Background: a drone's flight controller rides on rubber dampers, and this plate is the fixed side of that mount. Its centre is the datum, x to the right and y forward.

- It stands on four M3 standoffs at (±13, ±42) and is screwed down from above. The whole mount must come off with those four screws.
- Four dampers at (±29, ±24) button into round holes. Their necks are 10 mm across and 1.5 mm long, their heads 12 mm.
- The sprung plate and controller above reach y = ±35; screw heads are 5.5 mm across.
- A mast foot, 14 mm across, stands at (-38, 0).
- The controller and its plate weigh about 35 g; a hard landing brings 10 g.
- Make 2,000 a year.

The load is only about 3.5 N, so the neighbours shape this plate more than strength does. It is routed from phenolic laminate: flat, light, non-conducting under electronics, and without a tool to pay for. The thickness is 1.5 mm because the dampers' necks are that long.

Four lobes carry the 10 mm damper holes, with 3 mm of material outside each. Between the lobes the plate narrows to 48 mm. That waist lets the mast foot stand close beside it: 7 mm clear at the middle and almost 2 mm at the lobe's flank.

Front and rear tongues run out to y = ±47 for the standoffs. The screw heads start at y = 39, about 4 mm beyond the controller, so a straight key reaches all four without taking the controller off its dampers. The 3.4 mm holes give M3 screws some play for the standoffs' positions. A window of 18 x 8 mm in each tongue saves weight.

CAD program (CadQuery, mm):

```python
"""Lower mount plate. Four screws free the whole mount, which covers some of the screws that hold the drone's arms."""

import cadquery as cq

M3_CLEAR = 3.4
MOUNT_T = 1.5
STANDOFFS = [(sx * 13, sy * 42) for sx in (1, -1) for sy in (1, -1)]  # outside the upper plate, where a key reaches their screws
DAMPER_X = 29
DAMPER_Y = 24
DAMPER_NECK = 10
DAMPERS = [(sx * DAMPER_X, sy * DAMPER_Y) for sx in (1, -1) for sy in (1, -1)]
MOUNT_LOBE, MOUNT_WAIST, MOUNT_FLARE, MOUNT_WINDOW = 8, 24, 5, (18, 8)
LOWER_MOUNT_END = (18, 47)


def both_sides(corners):
    """The corners of the +x half, and their mirror images in reverse."""
    return [*corners, *[(-x, y) for x, y in reversed(corners)]]


end = LOWER_MOUNT_END
waist_half = 4

x, y, lobe = DAMPER_X + MOUNT_LOBE, DAMPER_Y, MOUNT_LOBE
quarter = [(MOUNT_WAIST, waist_half, 5), (x, waist_half + MOUNT_FLARE, 6), (x, y + lobe, 7), (MOUNT_WAIST - 2, y + lobe, 4), (*end, 4)]
half = [*[(a, -b) for a, b, r in reversed(quarter)], *[(a, b) for a, b, r in quarter]]

plate = cq.Workplane("XY").polyline(both_sides(half)).close().extrude(MOUNT_T)
for a, b, r in quarter:
    plate = (
        plate.edges("|Z")
        .filter(lambda e: abs(abs(e.Center().x) - a) < 0.01 and abs(abs(e.Center().y) - b) < 0.01)
        .fillet(r)
    )

windows = (
    cq.Workplane("XY")
    .pushPoints([(0, s * (end[1] - 10)) for s in (1, -1)])
    .rect(*MOUNT_WINDOW)
    .extrude(MOUNT_T)
    .edges("|Z")
    .fillet(2)
)

result = (
    plate.cut(windows)
    .faces(">Z")
    .workplane(origin=(0, 0, 0))
    .pushPoints(DAMPERS)
    .hole(DAMPER_NECK)
    .faces(">Z")
    .workplane(origin=(0, 0, 0))
    .pushPoints(STANDOFFS)
    .hole(M3_CLEAR)
)
```
